Two small probes watch the lower end of a levitated pump shaft: one measures its height, the other its speed. Design what holds them.

The datum is the underside of the steel magnet yoke above, with the shaft's axis as centre. The yoke has a 40 mm bore and is flat out to 55 mm radius, but for a 4 mm hole for leads, 32 mm from the axis, and the heads of four M4 screws on a 100 mm circle. Tap it inside 27 mm radius: from there to 36 mm a coil lies only 5 mm above the datum. The shaft's end is 5 mm above the datum, inside the bore, and moves up and down by 0.2 mm. Both probes are 8 mm in diameter and 8 mm long, with leads at the lower end. One sits on the axis, the other 12 mm beside it. Each should stand 1 mm from the shaft's end, with nothing metal level with its tip.

A cover lies 8 mm below the datum. The space is under vacuum, so no air may be trapped. The carrier comes off for service. We need 400 a year.

The probes carry no load, so what counts is their place. The carrier is turned from 6061-T6, which is not magnetic, and drilled in a jig.

A boss 39.95 mm across enters the yoke's 40 mm bore and centres the piece. A flange, 60 mm across and 4 mm thick, bears on the yoke and sets the height. It ends 4 mm above the cover.

Each 8 mm probe is bonded in an 8.1 mm through hole with its lower end flush. Its tip then stands 4 mm above the datum, 1 mm from the shaft. The boss is 3 mm high, so the tips stand 1 mm clear of the metal. Through holes also leave the leads free and trap no air.

Three countersunk M3 screws on a 47 mm circle hold it. They are vented, since the yoke's tapped holes are blind. Their heads lie flush and take no room from the leads.

The model, in build123d:

```python
"""Sensor carrier, boss up. Z = 0 is the flange's underside, 4 mm below the brief's datum.

The sizes and sections of the pump's other turned pieces stand in the same table; they are not built here.
"""

from math import cos, dist, radians, sin, tan
from build123d import *

EDGE = 0.5  # chamfer on turned edges
SLIP = 0.025  # radial play of the carrier's boss in the yoke, and of bonded seats elsewhere
REGISTER = 0.01  # radial play of the registers between sensors and touchdown bearings
SHRINK = 0.03  # radial interference of the rings on the shaft; seats and bores are ground
CLEAR = {3: 3.4, 4: 4.5, 6: 6.6, 10: 10.5}  # clearance holes


def polar(r, angle):
    return r * cos(radians(angle)), r * sin(radians(angle))


def circle_of(r, count, start=0):
    return [polar(r, start + 360 * k / count) for k in range(count)]


TOP_Z, FLANGE_R, FLANGE_T, INLET_R = 411.5, 167.5, 16, 130.5
BARREL_R, NECK_Z, BORE_R, WELD_SEAT, WELD_VEE = 149, 372, 142.5, 2, 3
NECK_R, NECK_BORE_R, SHOULDER_Z = 143, 138.5, 370
JOINT_Z, FOOT_T = 155, 16  # the foot seats on the base; its screws are A4-80, at 9 Nm
FLANGE_Z = TOP_Z - FLANGE_T
BARREL_Z, STACK_TOP_Z = JOINT_Z + FOOT_T - WELD_SEAT, FLANGE_Z + WELD_SEAT
ROTOR_Z = 248
DISC_Z = 258
DISC_R = 109
SKIRT_R = 108
BELL_Z = 305.5
CROWN_R = 46
HUB_Z = 322
PILOT_R = 14
PILOT_SEAT = 8
SLEEVE_Z, SLEEVE_R, SLEEVE_T = 173, 106.5, 2  # glass fibre grows more than the rotor, so it sits inside the skirt and speed presses it home
LOW_ROW, MID_ROW, SECOND_ROW, FIRST_ROW = (6, 81.5, 32), (6, 81.5, 40), (8.5, 62.5, 40), (8.5, 60, 40)
STATOR_Z = [266.5, 282.5, 298.5, 314.5, 333.5, 358]
STATOR_ROWS = [LOW_ROW, LOW_ROW, MID_ROW, MID_ROW, SECOND_ROW, FIRST_ROW]
SHROUD_R, RIM_R, STACK_R, STEP, RIM_PLAY = 131, 138, 142, 2, 0.05
SPACER_Z = [z + row[0] for z, row in zip(STATOR_Z, STATOR_ROWS)]
STACK_RING, STACK_GAP, STACK_REBATE = (266, 4), 0.5, 2.7  # an O-ring presses the stack down with about 4 kN and takes up its growth
SPACER_H = [top - z for z, top in zip(SPACER_Z, STATOR_Z[1:] + [STACK_TOP_Z - STACK_GAP])]
DRAG_Z, DRAG_H, DRAG_GAP = 163, 99, 1.1  # at full speed the sleeve grows 0.6 and leaves a gap of 0.5
DRAG_R = SLEEVE_R + DRAG_GAP
BASE_Z, BASE_R = 93, 160
SPIGOT_Z, SPIGOT_R, SPIGOT_BORE_R = 168, BORE_R - 0.1, 133
GLAND_Z = 159
GLAND_W = 4
GLAND_R = BORE_R - 2.3
CHANNEL_Z = 147
BOSS_Z = 158
BOSS_R = 65
LIP_R = 21
RELIEF_Z, RELIEF_R, WELL_Z, WELL_R = 104, 125, 109.3, 66
COVER_Z = 88
COVER_T = 8
COVER_R = 150
EXHAUST_END = 181
EXHAUST_FLAT = 157.5
KF_R, KF_RIM, KF_RECESS_R, KF_RECESS, KF_TAPER, KF_TUBE_R, KF_BORE_R = 27.5, 3, 20.6, 2.5, 15, 22, 19
STUB_L = EXHAUST_END - EXHAUST_FLAT
STUB_PLATE = 54
STUB_T = 5
COLUMN_R, COLUMN_BORE_R, COLUMN_FOOT_R, COLUMN_FOOT_Z, ROOM_Z, BELL_GAP = 65, 49, 78, 180, 162, 2.5
UPPER_BEARING, UPPER_BEARING_Z = (60, 85, 13), 304
LOWER_BEARING, LOWER_BEARING_Z = (25, 47, 12), 130
CAP_Z, CAP_TOP_Z, CAP_SEAT_R, CAP_LIP_R, CAP_ROOM = 300, HUB_Z - BELL_GAP, 52, 39.5, 0.7  # room for the scatter in height of the laminated cores
CAP_LIP_Z = UPPER_BEARING_Z + UPPER_BEARING[2] + CAP_ROOM
RETAINER_H, SENSOR_H, SHORT_RING, LONG_RING, UPPER_H, MOTOR_H, LOWER_H = 8, 8, 6, 18.5, 22, 32, 14
RETAINER_Z = UPPER_BEARING_Z - RETAINER_H
UPPER_Z = RETAINER_Z - SENSOR_H - SHORT_RING - UPPER_H
MOTOR_Z = UPPER_Z - LONG_RING - MOTOR_H
LOWER_Z = MOTOR_Z - LONG_RING - LOWER_H
RING_R = COLUMN_BORE_R - SLIP
RING_BORE_R = 46
TOUCH, TOUCH_AXIAL, THRUST_GAP = 0.15, 0.2, 0.5  # play in the touchdown bearings; magnetic gap
JOURNAL_R, SHAFT_R, MAGNET_R, TARGET_H, OVERHANG = UPPER_BEARING[0] / 2 - TOUCH, 23, 25.5, 14, 1
SHAFT_SLEEVE_H = LONG_RING - OVERHANG
HEAD_Z = UPPER_Z + UPPER_H + OVERHANG + TARGET_H
SHAFT_Z = 109
COLLAR_R = 15
SEAT_R = 9
NUT_D = 16
THRUST_Z, THRUST_T, THRUST_R = 118.5, 5, 41
PAIR_TOP_Z = LOWER_BEARING_Z + 2 * LOWER_BEARING[2]
YOKE_GAP = 0.3  # the yokes stand clear of the base, so their screws clamp the lower bearings against its lip
YOKE_R, YOKE_BORE_R, YOKE_NECK_R, YOKE_TOP_Z, YOKE_Z, YOKE_FLANGE_R, YOKE_FLANGE_T = 45, 20, 28, 144, 104, 55, 5
LOWER_POLE_Z, UPPER_POLE_Z = THRUST_Z - THRUST_GAP, THRUST_Z + THRUST_T + THRUST_GAP
CARRIER_SCREWS = circle_of(23.5, 3, 60)
CARRIER_R = 30
CARRIER_T = 4
CARRIER_BOSS = 3
PROBE_D = 8
PROBES = [(0, 0), (12, 0)]


def lowered(z, *points):
    return [(p[0], p[1] - z, *p[2:]) for p in points]


def ring(bore, outside, height):
    return [(bore, 0), (outside, 0), (outside, height), (bore, height)]


def spacer_section(row):
    """The skirt goes round the stator's rim and centres on the step of the ring below."""
    height, skirt = SPACER_H[row], STATOR_ROWS[row][0] + STEP
    return [(SHROUD_R, 0), (RIM_R + RIM_PLAY, 0), (RIM_R + RIM_PLAY, -skirt), (STACK_R, -skirt), (STACK_R, height - STEP - EDGE),
            (RIM_R, height - STEP - EDGE), (RIM_R, height), (SHROUD_R, height)]


def top_spacer_section():
    """It steps in under the casing's neck, and has a rebate for the O-ring."""
    height, rebate = SPACER_H[-1], STACK_RING[0] / 2
    return spacer_section(-1)[:4] + [(STACK_R, 0), (RIM_R, SHOULDER_Z - STACK_GAP - SPACER_Z[-1]), (RIM_R, height - STACK_REBATE), (rebate, height - STACK_REBATE), (rebate, height), (SHROUD_R, height)]


KF_BACK = STUB_L - KF_RIM - (KF_R - KF_TUBE_R) * tan(radians(KF_TAPER))
SECTION = {
    "inlet_flange": [(INLET_R, WELD_SEAT), (NECK_R + SLIP, WELD_SEAT), (NECK_R + SLIP, 0), (FLANGE_R, 0, 1), (FLANGE_R, FLANGE_T, 1), (INLET_R, FLANGE_T)],
    "barrel": lowered(BARREL_Z, (BORE_R, BARREL_Z, 1.5 * WELD_VEE), (BARREL_R, BARREL_Z), (BARREL_R, NECK_Z), (NECK_R, NECK_Z + 2), (NECK_R, STACK_TOP_Z),
                      (NECK_BORE_R, STACK_TOP_Z, WELD_VEE), (NECK_BORE_R, SHOULDER_Z, 0), (BORE_R, SHOULDER_Z)),
    "foot_flange": [(BORE_R + 1, 0), (BASE_R, 0), (BASE_R, FOOT_T), (BARREL_R + SLIP, FOOT_T, 0.3), (BARREL_R + SLIP, FOOT_T - WELD_SEAT),
                    (BORE_R, FOOT_T - WELD_SEAT, WELD_VEE / 2), (BORE_R, 2.5)],
    "drag_sleeve": ring(SLEEVE_R - SLEEVE_T, SLEEVE_R, DISC_Z - SLEEVE_Z),
    "drag_stator": lowered(DRAG_Z, (DRAG_R, DRAG_Z, 0), (SPIGOT_BORE_R - 2 * SLIP, DRAG_Z), (SPIGOT_BORE_R - 2 * SLIP, SPIGOT_Z), (STACK_R, SPIGOT_Z),
                           (STACK_R, STATOR_Z[0] - STEP - EDGE), (RIM_R, STATOR_Z[0] - STEP - EDGE), (RIM_R, STATOR_Z[0]), (SHROUD_R, STATOR_Z[0]),
                           (SHROUD_R - 8, DRAG_Z + DRAG_H), (DISC_R + DRAG_GAP, DRAG_Z + DRAG_H, 0), (SKIRT_R + DRAG_GAP, ROTOR_Z - 2), (DRAG_R, ROTOR_Z - 4)),
    "base": lowered(BASE_Z, (COVER_R + EDGE, BASE_Z), (BASE_R, BASE_Z), (BASE_R, JOINT_Z), (SPIGOT_R, JOINT_Z), (SPIGOT_R, GLAND_Z, 0), (GLAND_R, GLAND_Z),
                    (GLAND_R, GLAND_Z + GLAND_W), (SPIGOT_R, GLAND_Z + GLAND_W, 0), (SPIGOT_R, SPIGOT_Z), (SPIGOT_BORE_R, SPIGOT_Z), (SPIGOT_BORE_R, BOSS_Z),
                    (LIP_R, BOSS_Z), (LIP_R, PAIR_TOP_Z), (YOKE_NECK_R + EDGE, PAIR_TOP_Z), (YOKE_NECK_R + EDGE, YOKE_TOP_Z + YOKE_GAP), (YOKE_R, YOKE_TOP_Z + YOKE_GAP),
                    (YOKE_R, WELL_Z), (WELL_R, WELL_Z), (WELL_R, RELIEF_Z), (RELIEF_R, RELIEF_Z), (RELIEF_R, COVER_Z + COVER_T), (COVER_R + EDGE, COVER_Z + COVER_T)),
    "column": lowered(CHANNEL_Z, (BOSS_R + REGISTER, CHANNEL_Z), (COLUMN_FOOT_R, CHANNEL_Z), (COLUMN_FOOT_R, COLUMN_FOOT_Z), (COLUMN_R, COLUMN_FOOT_Z), (COLUMN_R, CAP_Z),
                      (CAP_SEAT_R - REGISTER, CAP_Z), (CAP_SEAT_R - REGISTER, CAP_Z + 3), (COLUMN_BORE_R, CAP_Z + 3), (COLUMN_BORE_R, LOWER_Z), (RING_BORE_R, LOWER_Z),
                      (RING_BORE_R, LOWER_Z - SHORT_RING), (COLUMN_BORE_R, LOWER_Z - SHORT_RING), (COLUMN_BORE_R, ROOM_Z), (BOSS_R + REGISTER, ROOM_Z)),
    "bearing_cap": lowered(CAP_Z, (CAP_SEAT_R, CAP_Z), (COLUMN_R, CAP_Z), (COLUMN_R, BELL_Z - 2), (CROWN_R - 1, CAP_TOP_Z), (CAP_LIP_R, CAP_TOP_Z), (CAP_LIP_R, CAP_LIP_Z),
                           (UPPER_BEARING[1] / 2, CAP_LIP_Z), (UPPER_BEARING[1] / 2, UPPER_BEARING_Z + CAP_ROOM), (CAP_SEAT_R, UPPER_BEARING_Z + CAP_ROOM)),
    "shaft": lowered(SHAFT_Z, (0, SHAFT_Z), (NUT_D / 2, SHAFT_Z, 1), (NUT_D / 2, THRUST_Z + 3), (SEAT_R - 0.01, THRUST_Z + 3, 0.3), (SEAT_R - 0.01, LOWER_BEARING_Z - TOUCH_AXIAL),
                     (LOWER_BEARING[0] / 2 - TOUCH, LOWER_BEARING_Z - TOUCH_AXIAL), (LOWER_BEARING[0] / 2 - TOUCH, PAIR_TOP_Z + TOUCH_AXIAL),
                     (COLLAR_R, PAIR_TOP_Z + TOUCH_AXIAL), (COLLAR_R, ROOM_Z - 1), (SHAFT_R, ROOM_Z - 1, 1), (SHAFT_R, HEAD_Z), (JOURNAL_R, HEAD_Z), (JOURNAL_R, HUB_Z),
                     (PILOT_R, HUB_Z), (PILOT_R, HUB_Z - PILOT_SEAT), (0, HUB_Z - PILOT_SEAT)),
    "target_ring": ring(SHAFT_R - SHRINK, JOURNAL_R, TARGET_H),
    "shaft_sleeve": ring(SHAFT_R - SHRINK, JOURNAL_R, SHAFT_SLEEVE_H),
    "magnet_jacket": ring(MAGNET_R - SHRINK, JOURNAL_R, MOTOR_H),
    "thrust_disc": lowered(THRUST_Z, (SEAT_R, THRUST_Z), (THRUST_R, THRUST_Z), (THRUST_R, THRUST_Z + THRUST_T), (COLLAR_R, THRUST_Z + THRUST_T),
                           (COLLAR_R, LOWER_BEARING_Z - TOUCH_AXIAL), (SEAT_R, LOWER_BEARING_Z - TOUCH_AXIAL)),
    "target_nut": ring(NUT_D / 2, COLLAR_R, THRUST_Z - SHAFT_Z),
    "upper_yoke": lowered(UPPER_POLE_Z, (YOKE_BORE_R, UPPER_POLE_Z), (YOKE_R - REGISTER, UPPER_POLE_Z), (YOKE_R - REGISTER, YOKE_TOP_Z), (YOKE_NECK_R, YOKE_TOP_Z),
                          (YOKE_NECK_R, PAIR_TOP_Z - EDGE), (LOWER_BEARING[1] / 2, PAIR_TOP_Z - EDGE), (LOWER_BEARING[1] / 2, LOWER_BEARING_Z), (YOKE_BORE_R, LOWER_BEARING_Z)),
    "lower_yoke": [(YOKE_BORE_R, 0), (YOKE_FLANGE_R, 0), (YOKE_FLANGE_R, YOKE_FLANGE_T), (YOKE_R - 2 * SLIP, YOKE_FLANGE_T), (YOKE_R - 2 * SLIP, LOWER_POLE_Z - YOKE_Z),
                   (YOKE_BORE_R, LOWER_POLE_Z - YOKE_Z)],
    "yoke_spacer": ring(THRUST_R + 1, YOKE_R - 2 * SLIP, UPPER_POLE_Z - LOWER_POLE_Z),
    "sensor_carrier": [(0, 0), (CARRIER_R, 0), (CARRIER_R, CARRIER_T), (YOKE_BORE_R - SLIP, CARRIER_T), (YOKE_BORE_R - SLIP, CARRIER_T + CARRIER_BOSS), (0, CARRIER_T + CARRIER_BOSS)],
    "bearing_retainer": ring(CAP_LIP_R, RING_R, RETAINER_H),
    "short_ring": ring(RING_BORE_R, RING_R, SHORT_RING),
    "long_ring": ring(RING_BORE_R, RING_R, LONG_RING),
    "exhaust_stub": [(KF_BORE_R, 0), (STUB_PLATE * 0.7, 0, 0), (STUB_PLATE * 0.7, STUB_T, 0), (KF_TUBE_R, STUB_T), (KF_TUBE_R, KF_BACK), (KF_R, STUB_L - KF_RIM),
                     (KF_R, STUB_L, 0.2), (KF_RECESS_R, STUB_L, 0.2), (KF_RECESS_R, STUB_L - KF_RECESS), (KF_BORE_R, STUB_L - KF_RECESS)],
    "low_spacer": spacer_section(0), "vented_spacer": spacer_section(3), "high_spacer": spacer_section(4), "top_spacer": top_spacer_section(),
}


def chamfered(section):
    """The section's points, with its square outer corners broken."""
    points = []
    for a, b, c in zip(section[-1:] + section[:-1], section, section[1:] + section[:1]):
        back, on = [[(p[k] - b[k]) / dist(p[:2], b[:2]) for k in (0, 1)] for p in (a, c)]
        square = b[0] > 0 and on[0] * back[1] - on[1] * back[0] > 0.999
        size = b[2] if len(b) > 2 else EDGE * square
        points += [(b[0] + size * way[0], b[1] + size * way[1]) for way in (back, on)] if size else [b[:2]]
    return points


def turned(section):
    with BuildPart() as piece:
        with BuildSketch(Plane.XZ):
            Polygon(*chamfered(section), align=None)
        revolve(axis=Axis.Z)
    return piece.part


def from_below(places, z):
    return Locations(*[Location((x, y, z), (180, 0, 0)) for x, y in places])


def countersunk(d):
    CounterSinkHole(CLEAR[d] / 2, 1.12 * d, counter_sink_angle=90)


with BuildPart() as carrier:
    add(turned(SECTION["sensor_carrier"]))
    with Locations(*PROBES):
        Hole(PROBE_D / 2 + 0.05)
    with from_below(CARRIER_SCREWS, 0):
        countersunk(3)

result = carrier.part
```
